A rocking chair's back has a woven cane panel with a row of turned spindles above and below it. This rail separates the two, and the same piece, turned over, serves at the panel's other edge, so 600 are needed a year. It spans 363 mm between posts 25 mm wide and 35 mm deep. The back is hollow toward the sitter, to a radius of 1,700 mm. From the rail's middle, five spindles stand at 60 mm pitch, with pins 7.9 mm across and 12 mm long. On the cane's side, two upright strips enter 169 mm to each side, with tenons of 13.8 × 7.8 mm, 18 mm long. The cane's row is 340 mm long at 17 mm pitch, with bundles of 4.6 mm. When the sitter leans back, the cane pulls the rail toward the panel with an estimated 560 N.

With spindles in one edge and cane in the other, the rail's height is set by keeping their holes apart. At 35 mm, the spindle sockets are 13 mm deep and end 8 mm short of the cane holes, which lie 11.5 mm from the far edge.

It is maple, 18 mm thick and routed to the 1,700 mm bow. A pull of 560 N spread over 363 mm gives 25 N m, or about 10 MPa at the middle, where a socket and a cane hole fall in one section.

Tenons 7.8 mm thick and 16 mm long enter the posts and leave wood beyond them. Their round ends suit routed mortises. The strips' mortises are 19 mm deep, 1 mm more than the tenons, for glue. A bead of 3 mm radius runs along the spindles' edge. The front of the cane's edge is rounded to the same radius, so that the strands do not chafe.

The part in CadQuery (millimetres):

```python
"""Panel rail."""

from math import degrees, sqrt
import cadquery as cq

PLAY, ROOM = 0.1, 1  # for glue: off each pin and cheek, and under each pin's end
EASE = 2  # radius of eased edges
CANE_HOLE = 5
BACK_PITCH = 17
MARGIN = 11.5  # from a row of holes to the opening
SPAN = 363
BEAD_R = 3
QUIRK = 1
RAIL_T = 18
RAIL_H = 35
BOW_R = 1700
BOW_Y = -sqrt(BOW_R**2 - SPAN**2 / 4)  # centre of the bow, from the front corners of a rail
BACK_COLUMNS = 20
SPINDLES = 5
SPINDLE_PITCH = 60
SPINDLE_PIN_D, SPINDLE_PIN_L, SOCKET_SINK = 8, 12, 9
TENON_T, TENON_L, SHOULDER = 8, 16, 5
STRIP_W = 20
SLIT = 2.5
STRIP_TENON_W, STRIP_TENON_L = 14, 18  # the corner holes of the cane go through them


def bow(x, depth=0):
    """y of a back rail's front face, or of a layer behind it."""
    return BOW_Y + sqrt((BOW_R + depth) ** 2 - x * x)


def spread(count, pitch):
    return [(k - (count - 1) / 2) * pitch for k in range(count)]


SPINDLE_AT = [(x, bow(x, RAIL_T / 2)) for x in spread(SPINDLES, SPINDLE_PITCH)]
BACK_X = spread(BACK_COLUMNS + 1, BACK_PITCH)
STRIP_X = SPAN / 2 - SLIT - STRIP_W / 2


def rail_tenon(height, way):
    return (
        cq.Workplane("YZ", origin=(way * SPAN / 2, RAIL_T / 2, height / 2))
        .slot2D(height - 2 * SHOULDER - 2 * PLAY, TENON_T - 2 * PLAY, 90)
        .extrude(way * TENON_L)
    )


def back_rail(height):
    """Bowed about a centre in front of it; the spindles' sockets are in the edge at z = 0."""
    half = degrees(SPAN / BOW_R)
    bead = 2 * BEAD_R
    # section, x being the depth behind the front face: a bead and its quirk at the bottom
    rail = (
        cq.Workplane("YZ", origin=(0, bow(0), 0))
        .moveTo(BEAD_R, 0)
        .lineTo(RAIL_T - EASE, 0)
        .tangentArcPoint((RAIL_T, EASE), relative=False)
        .lineTo(RAIL_T, height - EASE)
        .tangentArcPoint((RAIL_T - EASE, height), relative=False)
        .lineTo(BEAD_R, height)
        .tangentArcPoint((0, height - BEAD_R), relative=False)
        .lineTo(0, bead + QUIRK + BEAD_R)
        .tangentArcPoint((BEAD_R, bead + QUIRK), relative=False)
        .lineTo(BEAD_R, bead)
        .threePointArc((0, BEAD_R), (BEAD_R, 0))
        .close()
        .revolve(2 * half, (-BOW_R, 0), (-BOW_R, 1))
        .rotate((0, BOW_Y, 0), (0, BOW_Y, 1), -half)
        .intersect(cq.Workplane("XY").box(SPAN, SPAN, SPAN))
    )
    for way in (1, -1):
        rail = rail.union(rail_tenon(height, way))

    # spindle sockets, drilled upwards
    rail = (
        rail.copyWorkplane(cq.Workplane("YX"))
        .pushPoints([(y, x) for x, y in SPINDLE_AT])
        .cskHole(SPINDLE_PIN_D, SOCKET_SINK, 90, SPINDLE_PIN_L + ROOM)
    )

    # cane holes
    rail = (
        rail.copyWorkplane(cq.Workplane("XZ"))
        .pushPoints([(x, height - MARGIN) for x in BACK_X])
        .hole(CANE_HOLE)
    )

    # mortises for the strips, flush with the bow
    for way in (1, -1):
        mortise = (
            cq.Workplane("XY", origin=(way * STRIP_X, bow(STRIP_X, RAIL_T / 2), height))
            .slot2D(STRIP_TENON_W, TENON_T, -way * degrees(STRIP_X / BOW_R))
            .extrude(-STRIP_TENON_L - ROOM)
        )
        rail = rail.cut(mortise)
    return rail


result = back_rail(RAIL_H)
```
